Two data sockets lie at the bottom of a recess in an instrument's cast side cover. They need a closure that keeps out dust and water jets, opens with gloved fingers and can't be lost.

Datum: the recess's centre on the cover's flat outer face. The recess is 38 x 18 mm with 3 mm corners, 5 mm deep, its walls drafted by 2 degrees. The sockets stay below its floor. At 28 mm to one side, level with the centre, is a 3 mm hole through the cover's 2.5 mm wall.

Cover screws sit in 5.3 mm counterbores at ±35 mm, 5 mm below centre. A knob begins 20 mm above centre. Outdoors, in sunlight; 2,000 a year.

Bung, hinge and anchor can be one piece if it is rubber, so this is an EPDM moulding.

The bung is 0.2 mm larger than the recess all round and has the same draft. It goes 4 mm deep and stops 1 mm above the floor. It is hollow from below, which leaves a wall of about 2 mm that gives as it is pushed in. A 2.5 mm lid overlaps the recess by 2 mm on every side.

At the end away from the anchor a fin stands 7 mm high and 12 mm wide for a gloved finger. From the other end a strap, 6 mm wide and 1.2 mm thick, bends as the hinge. Its peg goes through the 3 mm hole, and a barb behind the wall keeps it there. The hole opens into the instrument, so the peg has to seal it too: it is 3.4 mm thick, 0.2 mm larger all round like the bung, and its barb is 4.2 mm. A peg only 0.08 mm thicker than the hole would hang on as well, but a rubber moulding of this size may vary by more than that, and a jet could get past a thin one. The strap's end clears the nearest screw by about 3 mm.

The part in build123d (millimetres):

```python
"""USB door. A rubber bung that is pulled by a fin, and hangs on a strap whose barbed peg stays in the cover.

The recess's centre on the cover's face is at (0, 89, 100); y points up the cover and z out of it.
"""

import math
from build123d import *

CENTRE = [(0, 0)]
SHELL = 2.5  # the cover's wall, which the peg goes through
CORE_DRAFT = 2
FACE = 100
USB_Y, USB_HALF, USB_FLOOR = 89, (19, 9), FACE - 5
USB_ANCHOR, ANCHOR_D = (28, USB_Y), 3  # of the door's strap


def outline(*points):
    """A polygon; a third number rounds that corner."""
    with BuildSketch() as shape:
        Polygon(*[p[:2] for p in points], align=None)
        for x, y, radius in (p for p in points if len(p) > 2):
            fillet(shape.vertices().sort_by_distance((x, y, 0))[0], radius)
    return shape.sketch


def panel(x0, x1, y0, y1, radius=0):
    return outline(*[(x, y, radius) if radius > 0 else (x, y) for x, y in ((x0, y0), (x1, y0), (x1, y1), (x0, y1))])


def slot(a, b, width):
    with BuildSketch() as shape:
        SlotCenterPoint((Vector(a) + Vector(b)) / 2, b, width)
    return shape.sketch


def pad(sketch, z0, z1, taper=0, plane=Plane.XY, mode=Mode.ADD):
    """Extrudes a sketch from z0 to z1 above a plane; with a taper it narrows toward z1."""
    foot = Plane(plane.offset(z0).origin, z_dir=plane.z_dir * math.copysign(1, z1 - z0))
    solids = []
    for face in sketch.faces():
        with BuildPart() as prism:
            extrude(plane.offset(z0) * face, amount=abs(z1 - z0), dir=foot.z_dir)
            if taper:
                draft(prism.faces().filter_by(lambda f: abs(f.normal_at().dot(foot.z_dir)) < 0.5), foot, taper)
        solids += prism.solids()
    add(solids, mode=mode)


def pocket(sketch, z0, z1, taper=0, plane=Plane.XY):
    pad(sketch, z0, z1, taper, plane, Mode.SUBTRACT)


def spin(points, spots=CENTRE, plane=Plane.XY, mode=Mode.ADD):
    """Revolves a profile of (radius, z) about the plane's normal at each spot."""
    with BuildPart() as one:
        revolve(Plane.XZ * outline(*points), Axis.Z)
    add([plane.location * Pos(*spot) * one.part.solid() for spot in spots], mode=mode)


def edges_at(part, axis, level):
    return part.edges().filter_by(lambda e: all(abs((e @ t).dot(axis.direction) - level) < 1e-3 for t in (0, 0.5, 1)))


def usb_outline(grow=0):
    return panel(-USB_HALF[0] - grow, USB_HALF[0] + grow, USB_Y - USB_HALF[1] - grow, USB_Y + USB_HALF[1] + grow, 3 + grow)


r, inside, top = ANCHOR_D / 2 + 0.2, FACE - SHELL, FACE + 2.5  # the peg is squeezed in its hole, and seals it
with BuildPart() as door:
    pad(usb_outline(2), FACE, top, 5)
    fillet(edges_at(door, Axis.Z, top), 1.2)
    pad(panel(-USB_HALF[0] + 1, -USB_HALF[0] + 3.5, USB_Y - 6, USB_Y + 6, 1), top, top + 7, 3)
    pad(slot((USB_HALF[0], USB_Y), USB_ANCHOR, 6), FACE, FACE + 1.2, 5)
    spin([(0, FACE), (r, FACE), (r, inside), (r + 0.4, inside - 0.3), (r - 0.5, inside - 2), (0, inside - 2)], [USB_ANCHOR])
    pad(usb_outline(0.2), FACE, USB_FLOOR + 1, CORE_DRAFT)
    pocket(usb_outline(-2), USB_FLOOR + 1, FACE, CORE_DRAFT)

result = door.part
```
